The knuckle joins a rover's front arm and middle leg and swings 30 degrees each way on the suspension arm. Datum: the pivot axis, mid-width.

- Axle, from inboard: 16 mm shank from 13 inboard to 6 outboard, then an 8 mm nose to 8 outboard. An M6 button-head bolt with a 12 mm washer enters from outboard.
- Suspension arm: face 14 inboard. A stop lug on it, at radius 13 to 16.5 and 30 degrees either side of straight down, reaches to 7 inboard.
- Front arm, 22 mm round: 14 mm hexagon spigot, 20 long, rooted 32 from the datum, rising forward at 37.5 degrees and 3 outboard. M4 thread underneath, 10 from its root.
- Middle leg, 22 mm round: 14.4 mm hexagon socket, 30.5 deep, mouth 18 behind and 2 above. An M4 screw enters from below, 10 from the mouth, and an M5 along its axis.

Knocks: 9.6 N m across the pivot. Five a year.

Two arms leave a short barrel at odd angles, with a socket one way and a spigot the other. Milled from solid that is many set-ups for five pieces, so I sinter it in PA12 and mill only the axle's seat.

The barrel is 33 mm across and 26 wide. The seat is 19 mm deep, which keeps the pressure from 9.6 N m to about 10 MPa. A 2 mm web stops the axle, and the bolt's head sinks into a 5 mm recess beyond it. Cones blend the barrel into both 22 mm arms.

The front socket is 14.4 mm across flats: its M4 screw pulls one flat tight and epoxy fills the rest. Its floor stays about 3 mm clear of the axle's seat. The rear spigot is 14 mm and 30 long, with brass inserts for the M4 and M5.

A notch spanning 60 degrees either side of straight down lets the 60 degree lug travel 30 each way, then stops it.

CAD program (build123d, mm):

```python
"""Bogie knuckle right."""

import math
from collections import namedtuple
from functools import cache
from build123d import *

X, Y, Z = Vector(1, 0, 0), Vector(0, 1, 0), Vector(0, 0, 1)
KNUCKLE = Vector(-97, 167, -44)
BOGIE = Vector(KNUCKLE.X, 193, KNUCKLE.Z)
BOGIE_SWING = 30
ARM = 22
SPIGOT, SPIGOT_L, TUBE_SPIGOT_L, SPIGOT_PLAY, SPIGOT_ROOT = 14, 20, 30, 0.4, 0.8
INSERT_HOLE = {3: 3.98, 4: 5.6, 5: 6.4}  # heat-set inserts by thread
KNUCKLE_R = 16.5
KNUCKLE_W = 24
BOGIE_W = 26
FRONT_BEND = Vector(-140, 196, -11)
FRONT_SEAM = 32
TUBE_Z = 2
TUBE_SEAM = 18
LUG, LUG_R, LUG_ANGLE = 7, 13, 30
Bearing = namedtuple("Bearing", "bore outside width ring")
PIVOT_BEARING = Bearing(10, 22, 6, 13.8)  # 6900, in the suspension arm
SEAT_PRESS = 0.09
Axle = namedtuple("Axle", "bearing stack collar gap seat")
BOGIE_AXLE = Axle(PIVOT_BEARING, 20, 13, BOGIE.Y - BOGIE_W / 2 - KNUCKLE.Y - KNUCKLE_W / 2, 16)
AXLE_NOSE = 8
HUB_WEB = 2
HEAD_SINK = 5


def facing(origin, z=Z, x=None):
    return Plane(origin=tuple(origin), x_dir=x and tuple(x), z_dir=tuple(z))


def across(y):
    """The plane at y with rover x and z as its own x and y; it faces -y."""
    return Plane.XZ.offset(-y)


def joint_plane(origin, way):
    """The seam of two arm pieces: z along the spigot, x toward its screw underneath."""
    way = way.normalized()
    return facing(origin, way, (way * way.Z - Z).normalized())


FRONT_WAY = (FRONT_BEND - BOGIE).normalized()
FRONT_JOINT = joint_plane(FRONT_WAY * FRONT_SEAM, -FRONT_WAY)
TUBE_JOINT = joint_plane((TUBE_SEAM, 0, TUBE_Z), X)


def round_bar(plane, d, length, mode=Mode.ADD):
    with BuildSketch(plane) as outline:
        Circle(d / 2)
    extrude(outline.sketch, amount=length, dir=plane.z_dir, mode=mode)


def bore(plane, d, depth, lead=0.0):
    """A hole that enters at the plane and runs along its z, with a lead-in chamfer."""
    round_bar(plane, d, depth, Mode.SUBTRACT)
    if lead:
        add(Solid.make_cone(d / 2 + lead, d / 2, lead, plane), mode=Mode.SUBTRACT)


def insert_hole(plane, d, length, spare=2.0):
    """For a heat-set insert of thread d, with room under it for the melt."""
    bore(plane, INSERT_HOLE[d], length + spare, 0.3)


def prism(plane, points, length, mode=Mode.ADD, r=0.0):
    with BuildSketch(plane) as outline:
        Polygon(*points, align=None)
        if r:
            fillet(outline.vertices(), r)
    extrude(outline.sketch, amount=length, dir=plane.z_dir, mode=mode)


def polar(r, angle):
    return r * math.cos(math.radians(angle)), r * math.sin(math.radians(angle))


def hexagon(flats, shift=0.0):
    """Corners of a hexagon with a flat toward +x."""
    return [(x + shift, y) for x, y in (polar(flats / math.sqrt(3), 30 + 60 * k) for k in range(6))]


def cross_screw(seam, r):
    """On the axis of a spigot's screw, r from the arm's middle, looking in."""
    return facing(seam.from_local_coords((r, 0, SPIGOT_L / 2)), -seam.x_dir, seam.z_dir)


def tapered_hexagon(plane, flats, height, shift=0.0, mode=Mode.ADD):
    with BuildSketch(plane) as outline:
        Polygon(*hexagon(flats, shift), align=None)
    extrude(outline.sketch, amount=height, taper=45, mode=mode)


def spigot(seam, length=SPIGOT_L):
    tapered_hexagon(seam, SPIGOT + 2 * SPIGOT_ROOT, SPIGOT_ROOT)
    prism(seam, hexagon(SPIGOT), length - 1)
    tapered_hexagon(seam.offset(length - 1), SPIGOT, 1)
    insert_hole(cross_screw(seam, SPIGOT / 2), 4, 6)


def socket(seam, length=SPIGOT_L):
    """The screw draws the spigot's lower flat against the socket's, which clocks it; epoxy fills the play round the other five."""
    flats, shift = SPIGOT + SPIGOT_PLAY, -SPIGOT_PLAY / 2
    prism(seam, hexagon(flats, shift), length + 0.5, Mode.SUBTRACT)
    tapered_hexagon(seam, flats + 2 * SPIGOT_ROOT, SPIGOT_ROOT, shift, Mode.SUBTRACT)
    bore(cross_screw(seam, ARM / 2 + 2), 8.2, 3)
    bore(cross_screw(seam, ARM / 2), 4.5, ARM / 2)


def seat(plane, d, depth):
    """A press fit for a bearing or an axle of diameter d."""
    bore(plane, d - SEAT_PRESS, depth, 0.5)


def axle_depth(width):
    return width - HEAD_SINK - HUB_WEB


def pivot_hole(axle, width):
    """For an axle along y, pressed in from inboard up to a web; the bolt's head and washer are sunk outboard."""
    seat(facing((0, -width / 2, 0), Y), axle.seat, axle_depth(width))
    bore(across(width / 2), AXLE_NOSE + 0.4, width)
    bore(across(width / 2), 12.5, HEAD_SINK, 0.4)


def sector(r0, r1, angle, plane, depth, mode):
    """A piece of a ring under the plane's origin, from the plane outboard."""
    with BuildSketch(plane) as outline:
        Circle(r1)
        Circle(r0, mode=Mode.SUBTRACT)
        Polygon((0, 0), polar(3 * r1, -90 - angle), polar(3 * r1, -90 + angle), align=None, mode=Mode.INTERSECT)
    extrude(outline.sketch, amount=depth, dir=Y, mode=mode)


@cache
def make_bogie_knuckle_right():
    with BuildPart() as part:
        round_bar(across(BOGIE_W / 2), 2 * KNUCKLE_R, BOGIE_W)
        fillet(part.faces().sort_by(Axis.Y)[-1].edges(), 2.5)
        add(Solid.make_cone(ARM / 2 + 0.3, BOGIE_W / 2 - 0.2, FRONT_SEAM - 9, FRONT_JOINT))
        add(Solid.make_cone(ARM / 2 + 0.3, BOGIE_W / 2 - 0.2, TUBE_SEAM - 7, facing(TUBE_JOINT.origin, -X)))
        socket(FRONT_JOINT)
        spigot(TUBE_JOINT, TUBE_SPIGOT_L)
        insert_hole(facing(TUBE_JOINT.origin + X * TUBE_SPIGOT_L, -X), 5, 8)
        sector(LUG_R - 0.4, KNUCKLE_R + 1, BOGIE_SWING + LUG_ANGLE, across(-BOGIE_W / 2), LUG - BOGIE_AXLE.gap + 0.5, Mode.SUBTRACT)
        pivot_hole(BOGIE_AXLE, BOGIE_W)
    return part.part


result = make_bogie_knuckle_right()
```
